A breaker's mechanism hangs between upright plates; this is the middle one. Places are (y back from the panel's face, z up from the breaker's mounting plane).

- Seats: cam shaft bush 26 (56, 132); latch shaft 8 (74, 199); half-shaft 10 (93.8, 253.5); needle bearing 17 (54.2, 253.5); spring trunnion 12 (99, 284.2), which pushes up with up to 1.1 kN, shared with another plate.
- Pins: 4 (98.3, 229.6), 6 (130, 268).
- M5 spacers: (28, 271), (52, 271), (28, 83), (132, 106).
- Two 8 mm buffer studs, flush behind: (22.5, 209.2), (79.9, 231.6).
- Main shaft, 20, at (118, 205), is already in place when the mechanism comes on from the front. Leave 0.4 round it.
- Keep clear: pole case at y = 150; button back to y = 23, z = 229 to 257; a flag sweeping 65.6 from the latch shaft; a shelf on z = 277 back to y = 81.

25,000 a year.

Everything lies in one plane, so this is a flat blank of 3 mm S355. Blanking gives the outline; the seats of shafts and pins are then reamed in one jig, because latches and cam depend on the distances between them.

The main shaft is there first, so its opening is a slot of 20.8, open to the rear, and the plate slides over it. In normal running it doesn't touch. When a short circuit bends the shaft forward, the slot's closed end catches it.

The top edge is flat at 277 for the shelf, and rises behind it to an ear, 14 above the trunnion's axis. On a 12 mm pin in 3 mm plate even the whole 1.1 kN is only 31 MPa.

The front edge stands at y = 18, with a notch back to 23 for the button. The front buffer's stud sits only 4.5 inside that edge, so a round lug of 24 carries it; the lug ends 1.1 short of the flag's sweep. Both stud holes are countersunk for flush riveting.

The part in CadQuery (millimetres):

```python
"""Inner frame."""

from math import acos, atan2, cos, degrees, dist, radians, sin
import cadquery as cq


def span(middle, size):
    return (middle - size / 2, middle + size / 2)


def polar(centre, radius, angle):
    return (centre[0] + radius * cos(radians(angle)), centre[1] + radius * sin(radians(angle)))


def heading(p, q):
    return degrees(atan2(q[1] - p[1], q[0] - p[0]))


def turned(p, angle, to=(0, 0)):
    """p, turned about the origin and carried to another point."""
    return polar(to, dist(p, (0, 0)), heading((0, 0), p) + angle)


def knee(p, a, q, b, side):
    """Where a link of length a on p meets a link of length b on q, left (1) or right (-1) of the line."""
    c = dist(p, q)
    return polar(p, a, heading(p, q) + side * degrees(acos((a * a + c * c - b * b) / (2 * a * c))))


PLATE = 3
CLEAR = {3: 3.4, 4: 4.5, 5: 5.5, 6: 6.6, 8: 9, 10: 11}
RIVET_SINK = 1.2
CLOSING_SPRING_L = 128
CASE_FRONT = 150
CASE_PARTING = 206
CARRIER = (CASE_PARTING, 122)
CARRIER_SWING = 20
CARRIER_LINK = (-4, 68)
FRAME_FRONT, FRAME_REAR, FRAME_TOP = 18, CASE_FRONT - 9, 277
MAIN_SHAFT_ROOM = 0.8
SPACER_BAR = 12
SPACERS = [(28, FRAME_TOP - SPACER_BAR / 2), (52, FRAME_TOP - SPACER_BAR / 2), (28, 83), (132, 106)]
MAIN_SHAFT, MAIN_D, MAIN_ARM, POLE_LINK = (118, 205), 20, 32, 54.5
PIN_D = 8
LINK_OPEN = turned(CARRIER_LINK, CARRIER_SWING, CARRIER)
ARM_OPEN = knee(MAIN_SHAFT, MAIN_ARM, LINK_OPEN, POLE_LINK, -1)
ARM_SHUT = knee(MAIN_SHAFT, MAIN_ARM, turned(CARRIER_LINK, 0, CARRIER), POLE_LINK, -1)
LATCH_BUFFER_D = 14
CAM_SHAFT = (56, 132)
CAM_R = 46
CAM_ROLLER = 9
DRIVE_LINK, LATCH_LINK, LATCH_ARM, LATCH_TAIL = 63, 102, 36, 55  # when set, latch link and latch arm are a toggle near its dead centre: the latch's first stage
LATCH_SHAFT = (74, 199)
ROLLER_OPEN = knee(CAM_SHAFT, CAM_R + CAM_ROLLER, ARM_OPEN, DRIVE_LINK, -1)
ROLLER_SHUT = knee(CAM_SHAFT, CAM_R + CAM_ROLLER, ARM_SHUT, DRIVE_LINK, -1)
LATCH_TRIPPED = knee(LATCH_SHAFT, LATCH_ARM, ROLLER_OPEN, LATCH_LINK, -1)
LATCH_SET = knee(LATCH_SHAFT, LATCH_ARM, ROLLER_SHUT, LATCH_LINK, -1)
LATCH_SWING = (heading(LATCH_SHAFT, LATCH_TRIPPED) - heading(LATCH_SHAFT, LATCH_SET)) % 360
TRIP_WAY = 110
CLOSE_WAY = 70
TAIL_LAG = 4.2
HALF_D = 10
TRIP_SHAFT = polar(LATCH_SHAFT, LATCH_TAIL + 3, TRIP_WAY)
CLOSE_SHAFT = polar(LATCH_SHAFT, LATCH_TAIL + 3, CLOSE_WAY)
NEEDLE_BEARING = (HALF_D + 0.02, 17, 12)
NEEDLE_BORE = NEEDLE_BEARING[1] - 0.03  # R7, as for a thin housing
TRIP_TAIL_WAY = TRIP_WAY - TAIL_LAG + LATCH_SWING
LATCH_OVERRUN = 1  # so much further a latch swings to its rest, which lets the half-shaft snap back
CLOSE_TAIL_WAY = CLOSE_WAY - TAIL_LAG - LATCH_OVERRUN
TAIL_W = 7
CLOSE_REST = turned((38, -TAIL_W - 2), CLOSE_TAIL_WAY, LATCH_SHAFT)
LATCH_ENDS = (LATCH_OVERRUN, -LATCH_SWING - LATCH_OVERRUN)
TRIP_RESTS = [turned(at, TRIP_TAIL_WAY + end, LATCH_SHAFT) for at, end in zip(((LATCH_TAIL - 3, LATCH_BUFFER_D / 2), (30, -TAIL_W - LATCH_BUFFER_D / 2)), LATCH_ENDS)]
SPRING_WAY = 75
CRANK_R = 18
SPRING_SEAT = 40
TRUNNION_T = 16
TRUNNION_D = 12
CRANK_WAY = SPRING_WAY + 187  # discharged, as drawn; charged, 188 degrees further on, the crank is 16 degrees past dead centre, and pushes with twice the bearings' friction
CRANK_PIN = polar(CAM_SHAFT, CRANK_R, CRANK_WAY)
TRUNNION = polar(CRANK_PIN, SPRING_SEAT + CLOSING_SPRING_L + TRUNNION_T / 2, SPRING_WAY)
STROKE = 7
REARM_PIVOT = (130, 268)
BUTTON_Z = 243
BUTTON_SLEEVE = 14
BUSHES = {10: (16, 8, 22), 12: (18, 8, 24), 16: (22, 16, 28), 20: (26, 15, 32)}


def outline(*corners):
    """A plate of corners (u, v), or (u, v, radius) where they are rounded."""
    plate = cq.Workplane("YZ", origin=(PLATE, 0, 0)).polyline([c[:2] for c in corners]).close().extrude(-PLATE)
    for corner in corners:
        if corner[2:]:
            middle = (PLATE / 2, *corner[:2])
            plate = plate.edges("|X").edges(cq.selectors.NearestToPointSelector(middle)).fillet(corner[2])
    return plate


def frame_plate():
    rear, stop = FRAME_REAR, BUTTON_SLEEVE + 2 + STROKE
    low, high = span(BUTTON_Z, 30)
    frame = outline(
        (FRAME_FRONT, 75, 3), (70, 75), (73, 72), (rear, 72), (rear, FRAME_TOP - 3), (TRUNNION[0] + 16, TRUNNION[1] + 14, 8), (TRUNNION[0] - 12, TRUNNION[1] + 14, 8),
        (TRUNNION[0] - 12, FRAME_TOP, 1.5), (FRAME_FRONT, FRAME_TOP, 3), (FRAME_FRONT, high, 1.5), (stop, high, 1.5), (stop, low, 1.5), (FRAME_FRONT, low, 1.5))
    width = MAIN_D + MAIN_SHAFT_ROOM
    return (
        frame
        .pushPoints([((MAIN_SHAFT[0] + CASE_FRONT) / 2, MAIN_SHAFT[1])])
        .slot2D(CASE_FRONT - MAIN_SHAFT[0] + width, width)
        .cutBlind(-PLATE)  # meets the shaft only when a short circuit bends it
        .pushPoints(SPACERS).hole(CLEAR[5])
    )


SHAFT_SEATS = ([CAM_SHAFT], BUSHES[20][0]), ([LATCH_SHAFT], PIN_D), ([CLOSE_SHAFT], HALF_D), ([TRIP_SHAFT], NEEDLE_BORE)


def make_inner_frame():
    frame = frame_plate()
    for places, d in (*SHAFT_SEATS, ([TRUNNION], TRUNNION_D), ([CLOSE_REST], 4), ([REARM_PIVOT], 6)):
        frame = frame.pushPoints(places).hole(d)
    # this buffer stands beyond the sweep of the latch links' eyes
    frame = frame.pushPoints(TRIP_RESTS[:1]).circle(3 * PIN_D / 2).extrude(-PLATE)
    # holes for riveted studs, countersunk from the back
    return (
        frame.copyWorkplane(cq.Workplane("ZY"))
        .pushPoints([(z, y) for y, z in TRIP_RESTS])
        .cskHole(PIN_D, PIN_D + 2 * RIVET_SINK, 90)
    )


result = make_inner_frame()
```
